A drone's canister rack hangs on upright rods whose feet must be steadied sideways against the landing rails. Each foot is joined to a rail plate by two ties, side by side and 100 mm apart, and the gap between the facing surfaces of foot and plate is 97 mm. An M4 screw comes through foot and plate alike on each tie's axis, reaching 11 mm into it at the foot and 14 mm at the plate. The tie has to hold that distance in push and pull. In a hard landing the rail moves up or down against the rack by some millimetres, and the tie must follow without staying bent or wrenching the foot. It sits low down in wet grass and soot, from -20 to 55 °C. Make 800 a year.

Stiff lengthwise but soft sideways calls for a slim rod in a flexible material. I turn it from 8 mm PA6 bar, 97 mm long. With both ends held square, each millimetre of sideways movement bends it with 3 × E × d / L². In nylon at about 2,500 MPa that is roughly 6 MPa; an aluminium rod of the same size would see about 180 MPa and stay bent after two.

Both ends are faced, so they sit flat against foot and plate, and have a small chamfer. Each is tapped M4 by 15 mm deep, which takes the longer screw with 1 mm to spare. The long engagement makes up for the soft thread, and 2 mm of nylon remains round it.

CAD program (build123d, mm):

```python
"""Tie rod. Stiff along its length, but it bends with the landing gear."""

import math
from functools import cache
from build123d import *

RAIL_X = 329
ROD_X = 197
FOOT_BOSS = 24
TIE_D = 8
TIE_THREAD = 15
RAIL_CLAMP_D = 17
RAIL_PLATE_T = 6
RAIL_PLATE_X = RAIL_X - RAIL_CLAMP_D - RAIL_PLATE_T
TIE_L = RAIL_PLATE_X - ROD_X - FOOT_BOSS / 2
PITCH = {2.5: 0.45, 3: 0.5, 4: 0.7, 5: 0.8, 6: 1.0, 8: 1.25}


def tan(degrees):
    return math.tan(math.radians(degrees))


def facing(point, way, across=None):
    """A place whose z axis points that way."""
    return Location(Plane(origin=point, z_dir=way, x_dir=across))


def outline(plane, *corners):
    """A face through corners (u, v) or (u, v, radius)."""
    face = Face(Wire.make_polygon([c[:2] for c in corners]))
    for u, v, radius in (c for c in corners if len(c) == 3):
        face = face.fillet_2d(radius, [face.vertices().sort_by_distance((u, v, 0))[0]])
    return plane * (face if face.normal_at().Z > 0 else -face)


def turned(*corners):
    """A solid of revolution about z through corners (r, z)."""
    return Solid.revolve(outline(Plane.XZ, *corners), 360, Axis.Z)


@cache
def tapped(d, depth):
    """A blind tapped hole below z = 0, with the tap drill's run-on and point."""
    core, low = (d - PITCH[d]) / 2, -depth - 2 * PITCH[d]
    return turned((0, 0), (d / 2, 0), (d / 2, -depth), (core, -depth), (core, low), (0, low - core * tan(20)))


r = TIE_D / 2
with BuildPart() as tie:
    add(turned((0, 0), (r - 0.3, 0), (r, 0.3), (r, TIE_L - 0.3), (r - 0.3, TIE_L), (0, TIE_L)))
    with Locations(facing((0, 0, 0), (0, 0, -1)), Pos(0, 0, TIE_L)):
        add(tapped(4, TIE_THREAD), mode=Mode.SUBTRACT)

result = tie.part
```
